- Purpose: passes a robot wrist's bending drive from a hollow shaft to a side shaft, without changing speed.
- Datum: the hollow shaft's end.
- Shaft: 29.96 mm, hardened, thin-walled, with a seat for a 5 x 5 x 16 key, 3 deep, its middle 13 mm from the end.
- Mating wheel: module 1.5, 35 teeth, 14 wide, flush with the shaft's end, 52.5 mm from axis to axis.
- A ball bearing's ring sits on the shaft 26 mm from the end.
- Nothing else holds the part along the shaft.
- Torque: 9 N m at peak, reversing; up to 1,900 rpm.
- Runs in oil, and play shows at the tool.
- 20 a year.

The mating wheel fixes module 1.5, and equal speed at 52.5 mm centres then fixes 35 teeth. What remains is holding the gear on a thin shaft and keeping its play small.

The peak force at the teeth is 9 / 0.02625 = 343 N. On 14 mm of width that bends them with roughly 45 MPa, so wear matters more than strength. I use 42CrMo4, turned, hobbed and hardened, with the bore ground afterwards because hardening moves it. Bored to 30.00, it has 0.04 mm of play on the shaft.

Teeth thinned by 0.09 mm leave room for oil and for small errors in the centres.

A hub 40 across and 11 long makes the gear 25 mm long, 1 mm short of the bearing. The keyway runs right through. An M4 set screw in the middle of the hub, a quarter turn from the key, stops the gear from sliding.

The model, in CadQuery:

```python
"""Tube gear."""

import math
import cadquery as cq

# gear
MODULE = 1.5
TEETH = 35
WIDTH = 14
BORE = 30
HUB = 40
HUB_LENGTH = 11
PLAY = 0.06  # its teeth are thinned by this share of the module

# DIN 6885 key; the thin-walled shaft of 30 takes a smaller one
KEY_WIDTH, KEY_HEIGHT, KEY_DEPTH = 5, 5, 3  # depth in the shaft

SCREW_D = 4
SCREW_Z = 19.5

LEAD = 0.5
LENGTH = WIDTH + HUB_LENGTH


def polar(radius, angle):
    return radius * math.cos(math.radians(angle)), radius * math.sin(math.radians(angle))


def tooth_half(module, teeth, radius, backlash):
    """Half the angle of a 20 degree involute tooth at that radius."""
    pitch, pressure = module * teeth / 2, math.radians(20)
    roll = math.acos(min(pitch * math.cos(pressure) / radius, 1))
    return math.degrees((math.pi * module / 2 - backlash) / (2 * pitch) + math.tan(pressure) - pressure - math.tan(roll) + roll)


def gear_profile():
    """Involute teeth, the first on +X."""
    pitch = MODULE * TEETH / 2
    root, tip = pitch - 1.25 * MODULE, pitch + MODULE
    foot = pitch * math.cos(math.radians(20))
    flank_points = [(r, tooth_half(MODULE, TEETH, r, PLAY * MODULE)) for r in (foot, pitch, tip)]
    foot_half = flank_points[0][1]
    step = 360 / TEETH
    profile = cq.Workplane("XY")
    for k in range(TEETH):
        up, down = ([polar(r, k * step + s * half) for r, half in flank_points] for s in (-1, 1))
        profile = profile.lineTo(*up[0]) if k else profile.moveTo(*up[0])
        profile = (
            profile.threePointArc(up[1], up[2])
            .lineTo(*down[2])
            .threePointArc(down[1], down[0])
            .lineTo(*polar(root, k * step + foot_half))
            .lineTo(*polar(root, (k + 1) * step - foot_half))
        )
    return profile.close()


# Teeth from z = 0, the hub above them
teeth = gear_profile().extrude(WIDTH)
hub = cq.Workplane("XY", origin=(0, 0, WIDTH)).circle(HUB / 2).extrude(HUB_LENGTH)

# The bore, with a lead-in at each end
bore = (
    cq.Workplane("XZ")
    .polyline([
        (0, 0),
        (BORE / 2 + LEAD, 0),
        (BORE / 2, LEAD),
        (BORE / 2, LENGTH - LEAD),
        (BORE / 2 + LEAD, LENGTH),
        (0, LENGTH),
    ])
    .close()
    .revolve(360, (0, 0, 0), (0, 1, 0))
)

keyway_top = BORE / 2 - KEY_DEPTH + KEY_HEIGHT + 0.3
keyway = (
    cq.Workplane("XY")
    .box(keyway_top, KEY_WIDTH, LENGTH, centered=(False, True, False))
)

# The set screw bears on the shaft, a quarter turn from the key
set_screw_hole = (
    cq.Workplane("XZ", origin=(0, 0, SCREW_Z))
    .circle(SCREW_D / 2)
    .extrude(-(HUB / 2 + 2))
)

result = teeth.union(hub).cut(bore).cut(keyway).cut(set_screw_hole)
```
